Please design the outer tube of a centrifugal protein filter. It collects the filtrate and carries the filter insert in the rotor.

Take the tip as zero. The rim is at 114.6 mm. An insert with a barrel of 27.0 mm at the top, tapering by 0.6° a side, hangs there by a 29.3 mm flange, and reaches down to 42.9 mm; 15 mL of filtrate must fit below it. The tube stands in holes of 29.8 to 31 mm with a 15 mm high cone at the bottom.

The cap has a round internal thread: 32 mm, 2 mm pitch, three starts, right hand. Closed on the bare rim, its thread ends at 112.5 mm, and a 30.4 mm bead sits above that.

The insert presses on the rim with up to 1,250 N. Contents are water, buffer or 70% ethanol, from 4 °C upward. Users read volumes up to 50 mL from outside. We need 300,000 a year.

The tube has to fit a standard hole, carry 1,250 N on its rim and show its contents. Injection-moulded polypropylene suits the liquids and is translucent in a thin wall.

The outside grows from 28 mm above the cone to 29.3 mm at the neck. That clears a 29.8 mm hole by 0.25 mm a side and gives the long core its draft. Below the neck its wall is 1.1 mm. At the narrow end, less the scale marks, about 90 mm² carries the load: 1,250/90 = 14 MPa, roughly half of yield.

The bore is 27.25 mm at the rim and narrows by 0.42° a side, less than the barrel does, so the insert drops in freely. Some 17.5 mL fits below it.

The 32 mm band for the thread runs from 104.5 to 112 mm, so the cap can also close on the bare rim. Above it the neck steps in to 29.45 mm and passes the cap's bead.

Marks run from 0.5 mL on the cone to 50 mL.

The part in FreeCAD (millimetres):

```python
"""Tube."""

import math
import FreeCAD as App
import Part
from FreeCAD import Vector

TUBE_D, TUBE_LOW_D, TUBE_WALL = 29.3, 28, 1.1
CONE_H, KNEE_R, TIP_D, TIP_H, TIP_R = 15, 2, 6.2, 0.8, 0.3
TUBE_ML, CONE_ML = [2.5 * k for k in range(2, 21)], (0.5, 1, 2)
TICK_W, TICK_DEEP, STEP_DRAFT = 0.4, 0.2, 10
LONG_TICK = 54
SHORT_TICK = 49
TUBE_H, NECK_Z = 114.6, 104
THREAD_D = 32
THREAD_FROM, THREAD_TO = 104.5, 112  # it ends low enough for the cap to seal on the bare rim too


def slope(angle):
    return math.tan(math.radians(angle))


def turned(corners, arc=360):
    """Solid turned about Z from a profile with corners (x, z) or, if rounded, (x, z, radius)."""
    points = [Vector(corner[0], 0, corner[1]) for corner in corners]
    bends = []
    for k, corner in enumerate(corners):
        point = points[k]
        if len(corner) == 2:
            bends.append((point, None, point))
            continue
        radius = corner[2]
        back = (points[k - 1] - point).normalize()
        ahead = (points[(k + 1) % len(points)] - point).normalize()
        half = back.getAngle(ahead) / 2
        trim = radius / math.tan(half)
        middle = point + (back + ahead).normalize() * (radius / math.sin(half) - radius)
        bends.append((point + back * trim, middle, point + ahead * trim))
    edges = []
    for k, (start, middle, end) in enumerate(bends):
        edges.append(Part.makeLine(bends[k - 1][2], start))
        if middle is not None:
            edges.append(Part.Arc(start, middle, end).toShape())
    return Part.Face(Part.Wire(edges)).revolve(Vector(0, 0, 0), Vector(0, 0, 1), arc)


def tube_r(z):
    """Outside radius of the tube at height z."""
    if z < CONE_H:
        return (TIP_D + (TUBE_LOW_D - TIP_D) * (z - TIP_H) / (CONE_H - TIP_H)) / 2
    return (TUBE_LOW_D + (TUBE_D - TUBE_LOW_D) * (z - CONE_H) / (NECK_Z - CONE_H)) / 2


def level(room, ml):
    """Height at which a vessel's room holds so many millilitres."""
    low, high = 0, TUBE_H
    while high - low > 0.02:
        z = (low + high) / 2
        wet = room.common(Part.makeCylinder(TUBE_D, z))
        low, high = (z, high) if wet.Volume < 1000 * ml else (low, z)
    return round(z, 1)


def tube_room():
    """The inside of the tube."""
    knee = CONE_H + TUBE_WALL / 3
    return turned([(0, TUBE_WALL), (TIP_D / 2 - TUBE_WALL, TUBE_WALL, KNEE_R - TUBE_WALL),
                   (tube_r(knee) - TUBE_WALL, knee, KNEE_R - TUBE_WALL),
                   (tube_r(TUBE_H) - TUBE_WALL, TUBE_H), (0, TUBE_H)])


room, rim_r, flank = tube_room(), tube_r(TUBE_H), THREAD_FROM - NECK_Z
marks = {ml: level(room, ml) for ml in (*CONE_ML, *TUBE_ML)}

half = [(0, 0), (TIP_D / 2 - TIP_H * slope(STEP_DRAFT), 0, TIP_R), (TIP_D / 2, TIP_H)]
for z in (marks[ml] for ml in CONE_ML):  # three rings on the cone
    root = tube_r(z - TICK_W)
    half += [(root, z - TICK_W), (root + TICK_W * slope(STEP_DRAFT), z), (tube_r(z), z)]
half += [(TUBE_LOW_D / 2, CONE_H, KNEE_R), (TUBE_D / 2, NECK_Z),
         (THREAD_D / 2, THREAD_FROM), (THREAD_D / 2, THREAD_TO), (rim_r, THREAD_TO + flank), (rim_r, TUBE_H), (0, TUBE_H)]
tube = turned(half).cut(room)

for ml in TUBE_ML:  # the scale faces -y
    r, z = tube_r(marks[ml]), marks[ml]
    tick = turned([(r - TICK_DEEP, z - TICK_W / 2), (r + TICK_DEEP, z - TICK_W / 2),
                   (r + TICK_DEEP, z + TICK_W / 2), (r - TICK_DEEP, z + TICK_W / 2)],
                  SHORT_TICK if ml % 5 else LONG_TICK)
    tube = tube.cut(tick.rotated(Vector(0, 0, 0), Vector(0, 0, 1), -90 - LONG_TICK / 2))

result = tube
Part.show(result)
```
